A double-acting piston drives the wedge of a small air gripper; 500 are needed a year. z = 0 is the flange that closes the cylinder and stops the piston at the bottom.
- Cylinder: 46 mm bore, hard-coated. Air enters from the side, at z 0.9 to 2.9 under the piston and at z 13.5 to 15.5 over it.
- Top stop: a 17 mm boss with its face at z 13.5; the roof round it lies at z 15.5. Stroke 6.7 mm.
- Wedge stem: 9.94 mm diameter, its end at z 4.3 in the lowest position, with an M5 thread. A notch in its rim, 1.7 mm wide and 2.1 mm high, centred 4.1 mm from the axis, must set the angle between the two.
- Magnetic switches outside the cylinder, at radius 28, 227 and 239° (notch at 270°), must sense the piston.
- 8 bar from either side, 1.33 kN.
- The fitter needs a way to hold it while tightening.

Between flange and roof, less the stroke, 8.8 mm is left. The piston is 8.5 mm high, turned from 7075-T6 to keep the moving mass low.

A 30 mm foot, 1.6 mm high, lands on the flange and leaves a ring-shaped gap for the incoming air. The hub ends at z 6.8, so it meets the boss after 6.7 mm, with 0.3 mm left to the roof. A dish round the hub makes room for the boss's edge and saves mass.

The stem enters a pilot 2.5 mm deep, which centres it before a 1.5 mm pin finds the notch. A countersunk M5 screw from below pulls them together. Its hole runs right through and the stem has 0.06 mm of play in the pilot, so dry metal seats alone could leak between the two air chambers at 8 bar. Anaerobic sealant therefore fills the pilot round stem and pin, and coats the screw's cone seat. Both are degreased and left without anodising, as it cures on bare metal; it gets a day to cure before air goes on. Two 3 mm peg holes hold the piston against the screw's torque.

The O-ring groove, 42.5 mm in diameter, leaves 1.75 mm for a 2 mm cord: 12.5% squeeze, for low drag. A 4 mm magnet is glued in at radius 17.4, about midway between the two switches.

The model, in CadQuery:

```python
"""Piston, with z = 0 at its underside. ROOF_Z and BOSS_Z count from the flange's underside, 4 mm below the brief's z = 0."""

from math import cos, radians, sin, tan
import cadquery as cq

JAW_ANGLES = (270, 150, 30)  # jaws 1, 2 and 3
FLAT_ANGLES = (90, 330, 210)  # each flat lies opposite a jaw
PISTON_STROKE = 6.7
DRILL_POINT = 140
EDGE = 0.3
FINE_EDGE = 0.2
FLANGE_T = 4
NOTCH_ANGLE = 231  # the housing's notch for the magnetic switches, not the stem's notch
NOTCH_SHIFT = 1.1
BORE = 46  # fine-bored, and polished to Ra 0.4 after the hard coat
ROOF_Z = 19.5
BOSS_D, BOSS_H = 17, 2  # the open stop
STEM_BORE = 10
BOSS_Z = ROOF_Z - BOSS_H
PISTON_D, PISTON_H = BORE - 0.2, 8.5
PISTON_FOOT_D, PISTON_FOOT_H = 30, 1.6  # the closed stop; air enters round it
PISTON_DISH_D, PISTON_DISH_Z = 29, 5.5
PISTON_HUB_Z = BOSS_Z - PISTON_STROKE - FLANGE_T
PILOT_DEPTH = 2.5  # centres the stem before the pin meets it; sealant fills the play here and coats the screw's cone seat
PISTON_GROOVE_D, PISTON_GROOVE_W, PISTON_SEAL_Z = 42.5, 2.6, 5  # 12.5% squeeze
PISTON_HOLE = 5.3
PISTON_SINK = 10.6
PIN_R = 4.1
PIN_HOLE = 1.55
PIN_DEPTH = 1.2
PEG_HOLE, PEG_R, PEG_DEPTH = 3, 11, 2  # two holes in line with the pin, to hold and turn the piston by
MAGNET_D, MAGNET_H, MAGNET_R, GLUE_GAP = 4, 4, 17.4, 0.1  # about 4 mT at the magnetic switches
STEM_Z = PISTON_HUB_Z - PILOT_DEPTH


def turned(x, y, angle):
    a = radians(angle)
    return x * cos(a) - y * sin(a), x * sin(a) + y * cos(a)


def ring(radius, angles):
    return [turned(radius, 0, angle) for angle in angles]


def point_length(d):
    return d / 2 / tan(radians(DRILL_POINT / 2))


def drill(d, depth):
    return (
        cq.Workplane("XZ")
        .polyline([(0, 0), (d / 2, 0), (d / 2, -depth), (0, -depth - point_length(d))])
        .close()
        .revolve(360, (0, 0), (0, 1))
    )


MAGNET = turned(MAGNET_R, NOTCH_SHIFT / 2, NOTCH_ANGLE)
PIN = turned(PIN_R, 0, JAW_ANGLES[0])
PEGS = ring(PEG_R, (JAW_ANGLES[0], FLAT_ANGLES[0]))

rim = PISTON_D / 2
piston = (
    cq.Workplane("XZ")
    .polyline([
        (0, 0),
        (PISTON_FOOT_D / 2, 0),
        (PISTON_FOOT_D / 2, PISTON_FOOT_H),
        (rim - EDGE, PISTON_FOOT_H),
        (rim, PISTON_FOOT_H + EDGE),
        (rim, PISTON_SEAL_Z - PISTON_GROOVE_W / 2),
        (PISTON_GROOVE_D / 2, PISTON_SEAL_Z - PISTON_GROOVE_W / 2),
        (PISTON_GROOVE_D / 2, PISTON_SEAL_Z + PISTON_GROOVE_W / 2),
        (rim, PISTON_SEAL_Z + PISTON_GROOVE_W / 2),
        (rim, PISTON_H - EDGE),
        (rim - EDGE, PISTON_H),
        (PISTON_DISH_D / 2, PISTON_H),
        (PISTON_DISH_D / 2, PISTON_DISH_Z),
        (BOSS_D / 2, PISTON_DISH_Z),
        (BOSS_D / 2, PISTON_HUB_Z),
        (STEM_BORE / 2 + FINE_EDGE, PISTON_HUB_Z),
        (STEM_BORE / 2, PISTON_HUB_Z - FINE_EDGE),
        (STEM_BORE / 2, STEM_Z),
        (0, STEM_Z),
    ])
    .close()
    .revolve(360, (0, 0), (0, 1))
    .faces("<Z")
    .workplane(origin=(0, 0, 0))
    .cskHole(PISTON_HOLE, PISTON_SINK, 90)
    .faces(">Z")
    .workplane(origin=(0, 0, 0))
    .pushPoints([MAGNET])
    .hole(MAGNET_D + GLUE_GAP, MAGNET_H + GLUE_GAP)
)

piston = piston.cut(drill(PIN_HOLE, PIN_DEPTH).translate((*PIN, STEM_Z)))
peg_drill = drill(PEG_HOLE, PEG_DEPTH).rotate((0, 0, 0), (1, 0, 0), 180)
for x, y in PEGS:
    piston = piston.cut(peg_drill.translate((x, y, 0)))

result = piston
```
